The lever of a 15 t screw jack drives this part, and it drives an 18-tooth bevel gear: module 5.5, 25° pressure angle, teeth 19 mm long and shifted 1.4 mm inward, axes crossing at 90°. The ratio is 2:1. The torque is 300 N m, in slow strokes both ways.

Distances are from the crossing point, outward. A ram 54.85 mm across slides past at that point. A 28 mm bronze bush runs from 64 to 114, with a 38 mm flange face at 64 for the thrust. The ratchet wheel, 20.6 wide, has a hexagon bore 24 across flats and is centred at 135. The lever's two cheeks straddle it, from 115 to 124.5 with a 28 mm bore and from 145.5 to 155 with a 22 mm bore. A 4 mm split pin must keep the lever on. An O-ring, 24 x 2.5, is to drag inside the bush at 106. 3,000 a year.

Teeth and shaft are one piece, since a joint between them would have to pass 300 N m inside a small head. It is forged in 16MnCr5 with its teeth, turned, case-hardened and ground on the journals.

The ratio asks for 9 teeth. So few would be undercut, so they stand 1.4 mm further out. They are stubby, and end 3 mm clear of the ram. The tooth force is 300 N m / 20.5 mm = 14.6 kN.

Behind the teeth a 36 mm shoulder runs on the bush's flange. The journal is 27.92 mm. Then come a hexagon 23.8 across flats for the wheel, and a 21.92 mm end for the outer cheek. Each step is smaller than the last, so wheel and lever slide on from outside. The split pin's hole is at 157.2 mm, just past the lever.

The O-ring's groove leaves a 24 mm core, which sees 110 MPa in torsion.

The model, in CadQuery:

```python
"""Bevel pinion."""

import math
import cadquery as cq

FACE = 67
MODULE, PINION_TEETH, GEAR_TEETH, PRESSURE_ANGLE = 5.5, 9, 18, 25
ADDENDUM, DEDENDUM, SHIFT, TOOTH_L, BACKLASH, FORGE_DRAFT = 4.9, 6.3, 1.4, 19, 0.8, 5
PINION_BACK, PINION_HUB_D = 55, 36
BUSH_FLANGE = 3
SHAFT_D, HEX_AF, END_D, SHAFT_END, RUN = 28, 24, 22, 167, 0.08  # journal and hexagon
RING_D = 24
RING_Y = 106
RING_GROOVE = 3.15
SPLIT_D, SPLIT_Y = 4, 157.2
SOCKET_Y = 135
GAP_W = 21
SOCKET_ANGLE = 37
WHEEL_W = 20.6
WHEEL_TEETH = 13
PIVOT_ANGLE = -86
TOOTH = 360 / WHEEL_TEETH
SLACK = 2
NOSE_ANGLE = 1.5 * TOOTH - SLACK
SHAFT_TURN = SOCKET_ANGLE + PIVOT_ANGLE - NOSE_ANGLE + 3 * TOOTH


def tan(angle):
    return math.tan(math.radians(angle))


def turned(points):
    """A round body about Z from its half section (r, z); a third number is the corner's radius."""
    sketch = cq.Sketch().polygon([p[:2] for p in [*points, points[0]]])
    for x, y, size in (p for p in points if len(p) == 3):
        sketch = sketch.reset().vertices(cq.selectors.NearestToPointSelector((x, y, 0))).fillet(size)
    return cq.Workplane("XZ").placeSketch(sketch.reset()).revolve(360, (0, 0, 0), (0, 1, 0))


CONE = math.atan2(PINION_TEETH, GEAR_TEETH)


def cone_point(along, height):
    """(r, z) on the pinion, whose apex is the origin: along is 1 at the heel, height is over the pitch cone."""
    return (along * (MODULE * PINION_TEETH / 2 + height * math.cos(CONE)), along * (MODULE * GEAR_TEETH / 2 - height * math.sin(CONE)))


TOE = 1 - TOOTH_L / (MODULE / 2 * math.hypot(PINION_TEETH, GEAR_TEETH))


def tooth_gap():
    """A gap of the bevel pinion: involutes on the back cone that run toward the apex."""
    pressure = math.radians(PRESSURE_ANGLE)
    pitch_r = MODULE * PINION_TEETH / 2 / math.cos(CONE)
    base_r, floor, tip = pitch_r * math.cos(pressure), SHIFT - DEDENDUM, SHIFT + ADDENDUM + 0.8
    low, flank = max(SHIFT - ADDENDUM, base_r + 0.4 - pitch_r), []
    for height in (low + (tip - low) * (k / 5) ** 1.5 for k in range(6)):
        roll = math.acos(base_r / (pitch_r + height))
        half = (math.pi * MODULE + BACKLASH - 4 * SHIFT * math.tan(pressure)) / 4 / pitch_r + math.tan(roll) - roll - math.tan(pressure) + pressure
        flank.append(((pitch_r + height) * math.cos(half) - pitch_r, (pitch_r + height) * math.sin(half)))
    root = (floor, flank[0][1] - (flank[0][0] - floor) * tan(16))
    mirrored = [(x, -y) for x, y in flank]
    gap = (
        cq.Workplane("XY")
        .moveTo(root[0], -root[1])
        .lineTo(*mirrored[0])
        .spline(mirrored)
        .lineTo(tip + 1, mirrored[-1][1])
        .lineTo(tip + 1, flank[-1][1])
        .lineTo(*flank[-1])
        .spline(flank[::-1])
        .lineTo(*root)
        .close()
    )
    wire = gap.val().fillet2D(1.5, gap.vertices("<X").vals())
    r, z = cone_point(1, 0)
    ends = [
        wire.scale(k).moved(cq.Location(cq.Plane(origin=(k * r, 0, k * z), xDir=(z, 0, -r), normal=(r, 0, z))))
        for k in (TOE - 0.12, 1.3)
    ]
    return cq.Workplane(obj=cq.Solid.makeLoft(ends, True))


HEX_PLAY = 0.2


def pinion_cone(along, height):
    return cone_point(along, height + SHIFT)


def pinion_teeth():
    """The toothed head as forged; the origin is the apex, on the screw's axis."""
    toe, heel = pinion_cone(TOE, -DEDENDUM - 1), pinion_cone(1, ADDENDUM)
    teeth = turned([(0, toe[1]), toe, pinion_cone(TOE, ADDENDUM), heel, (heel[0] + (PINION_BACK - heel[1]) * tan(FORGE_DRAFT), PINION_BACK), (0, PINION_BACK)])
    gap, first = tooth_gap(), -90 - SHAFT_TURN + 180 / PINION_TEETH
    for k in range(PINION_TEETH):
        teeth = teeth.cut(gap.rotate((0, 0, 0), (0, 0, 1), first + k * 360 / PINION_TEETH))
    return teeth


HEX_FROM, HEX_TO = SOCKET_Y - GAP_W / 2, SOCKET_Y + WHEEL_W / 2 - 0.3
PINION_SHAFT = [((END_D - RUN) / 2, SHAFT_END, 2), ((END_D - RUN) / 2, HEX_TO, 0.5), ((SHAFT_D - RUN) / 2, HEX_TO), ((SHAFT_D - RUN) / 2, FACE - BUSH_FLANGE, 1.2),
                (PINION_HUB_D / 2, FACE - BUSH_FLANGE), (PINION_HUB_D / 2, PINION_BACK, 1.2), (PINION_HUB_D / 2 + 2, PINION_BACK)]

hexagon = (
    cq.Workplane("XY", origin=(0, 0, HEX_FROM))
    .circle(SHAFT_D)
    .polygon(6, (HEX_AF - HEX_PLAY) / math.cos(math.pi / 6))
    .extrude(GAP_W + 1)
)
split = cq.Workplane("XZ", origin=(0, 0, SPLIT_Y)).circle(SPLIT_D / 2).extrude(SHAFT_D / 2, both=True)
# groove of the friction ring
groove = cq.Workplane("XY", origin=(0, 0, RING_Y)).circle(SHAFT_D).circle(RING_D / 2).extrude(RING_GROOVE / 2, both=True)

pinion = (
    pinion_teeth()
    .union(turned([(0, SHAFT_END), *PINION_SHAFT, (0, PINION_BACK - 1)]))
    .cut(hexagon)
    .cut(split)
    .cut(groove)
)

result = pinion
```
